The end of a data tape is wrapped round a thin steel pin and gripped by a metal clip. Your part goes between tape and clip. It must spread the grip, because the tape is only 8 µm thick and bare metal would cut it.

Datum: the pin's axis. Pin with tape: Ø1.416 mm. The pin's collars are 12.9 mm apart; the tape is 12.65 mm wide. The fitted clip is 12.6 mm long, with an inner radius of 1.058 mm and a thickness of 0.3 mm. It covers 278° and is open to one side, where the tape leaves. There the tape must not touch the clip's edges.

The tape pulls with up to 15 N. The part is pushed on sideways through its own opening. One million a year.

Soft, tough and with a high grip on film: that describes TPU. The section is the same from end to end, so it is extruded and cut to 12.6 mm, the clip's length.

The ring is 0.4 mm thick and fits the wrapped pin without play. The clip leaves only 0.35 mm, so it squeezes the liner by 0.05 mm. That squeeze takes up small errors in pin and clip and spreads the force over the tape.

A thicker ring would be too much. TPU gives way but keeps its volume: from a 0.5 mm ring, squeezed by 0.15 mm, the clip would drive π × (1.208² − 1.058²) × 278/360 = 0.82 mm² out of the section, and the whole opening, out to the clip's outer face, has only π × (1.358² − 0.708²) × 56/360 = 0.66 mm². The ring would close on the tape and swell out of the clip, or hold the clip open. From the 0.4 mm ring, only π × (1.108² − 1.058²) × 278/360 = 0.26 mm² moves into the opening, and the tape still gets out.

The ring covers 304°, which is 13° more than the clip at each end. The remaining gap is about 0.67 mm wide at the pin before the clip goes on. It lets the tape out, and the soft ring opens there to go over the pin.

On the uncovered ends stand two lips, as high as the clip is thick. They cover the clip's edges, so that the tape can only touch soft material there. Grip at 15 N is to be tested.

The model, in FreeCAD:

```python
"""Clip liner."""

import math
import FreeCAD as App
import Part
from FreeCAD import Vector

TAPE_T = 0.008
CORE_D = 1.4
LINER_T, LINER_ARC, SQUEEZE, CLIP_T, CLIP_ARC, CLIP_L = 0.4, 304, 0.05, 0.3, 278, 12.6
LINER_R = CORE_D / 2 + TAPE_T
CLIP_R = LINER_R + LINER_T - SQUEEZE


def sector(r0, r1, start, end):
    """A part of a ring, between two angles."""
    def at(r, angle):
        return Vector(r * math.cos(math.radians(angle)), r * math.sin(math.radians(angle)), -CLIP_L / 2)

    mid = (start + end) / 2
    wire = Part.Wire([
        Part.LineSegment(at(r0, start), at(r1, start)).toShape(),
        Part.Arc(at(r1, start), at(r1, mid), at(r1, end)).toShape(),
        Part.LineSegment(at(r1, end), at(r0, end)).toShape(),
        Part.Arc(at(r0, end), at(r0, mid), at(r0, start)).toShape(),
    ])
    return Part.Face(wire).extrude(Vector(0, 0, CLIP_L))


# Spreads the grip on the tape
result = sector(LINER_R, LINER_R + LINER_T, -LINER_ARC / 2, LINER_ARC / 2)
for s in (-1, 1):  # lips that keep the tape off the clip's edges
    lip = sector(CLIP_R, CLIP_R + CLIP_T, *sorted((s * CLIP_ARC / 2, s * LINER_ARC / 2)))
    result = result.fuse(lip)
result = result.removeSplitter()

Part.show(result)
```
